At the tail of an all-terrain vehicle, one piece must carry the silencer and the hitch bracket. It stands on a 30 mm square steel cross tube. Take the middle of that tube's top face as datum, x to the vehicle's left, y to the rear and z up. The silencer's foot rests at z = 5, with two M8 threads at x = ±30, y = -50, screwed from below. The hitch bracket bears on an upright plane at y = 78, with M8 bolts at x = 20 and -80, z = -40. Frame posts leave 210 mm of width. The silencer weighs 6 kg; the hitch parts weigh 3 kg, with most of that about 180 mm behind the plane. Allow threefold jolts on rough ground. Five are made a year.

Two faces at right angles, one level and one upright, ask for a single bent plate. The 5 mm between cross tube and silencer foot sets the thickness. I cut it from S355, which welds to the tube, and bend it once with a 6 mm inside radius.

The level part is 148 mm long and reaches past the silencer's screws. The flange hangs 65 mm down, which leaves metal below the hitch bolts. At 200 mm wide, the shelf drops between the posts with 5 mm to spare on each side.

The overhanging hitch puts about 10 N m into the bend in a threefold jolt. Over 200 × 5 mm that is some 12 MPa, so no gussets are needed. All four holes are 9 mm, for M8, and are cut in the flat.

CAD program (OpenSCAD, mm):

```openscad
// Hitch shelf, drawn where it stands in the vehicle: x to the right, y forward from the rear axle, z up from the ground.
//
// The brief's datum lies at (0, -150, 555) here, and its x and y point the other way.

$fn = 96;
eps = 0.01;

HITCH_Y = -240;
CLEAR_8 = 9;

SILENCER_FEET = [for (x = [-30, 30]) [x, -100]];
HITCH_SHELF_Z = 560;
HITCH_BOLTS = [for (x = [-20, 80]) [x, 515]];

width = 200;
front = -80;
bottom = 495;
t = 5;
r = 6; // inside radius of the bend
back = HITCH_Y + 12;

function arc(centre, radius, from, to, steps = 24) =
    [for (i = [0:steps])
        let (a = from + (to - from) * i / steps)
        centre + radius * [cos(a), sin(a)]];

// The section of the bent sheet, with y across and z up.
module folded() {
    bend = [back + t + r, HITCH_SHELF_Z - t - r];
    polygon(concat(
        arc(bend, r + t, 90, 180),
        [[back, bottom], [back + t, bottom]],
        arc(bend, r, 180, 90),
        [[front, HITCH_SHELF_Z - t], [front, HITCH_SHELF_Z]]
    ));
}

module hole(d, depth) {
    translate([0, 0, -eps])
        cylinder(d = d, h = depth + 2 * eps);
}

difference() {
    translate([-width / 2, 0, 0])
        rotate([90, 0, 90])
            linear_extrude(width)
                folded();

    for (p = HITCH_BOLTS)
        translate([p[0], back, p[1]])
            rotate([-90, 0, 0])
                hole(CLEAR_8, t);

    for (p = SILENCER_FEET)
        translate([p[0], p[1], HITCH_SHELF_Z - t])
            hole(CLEAR_8, t);
}
```
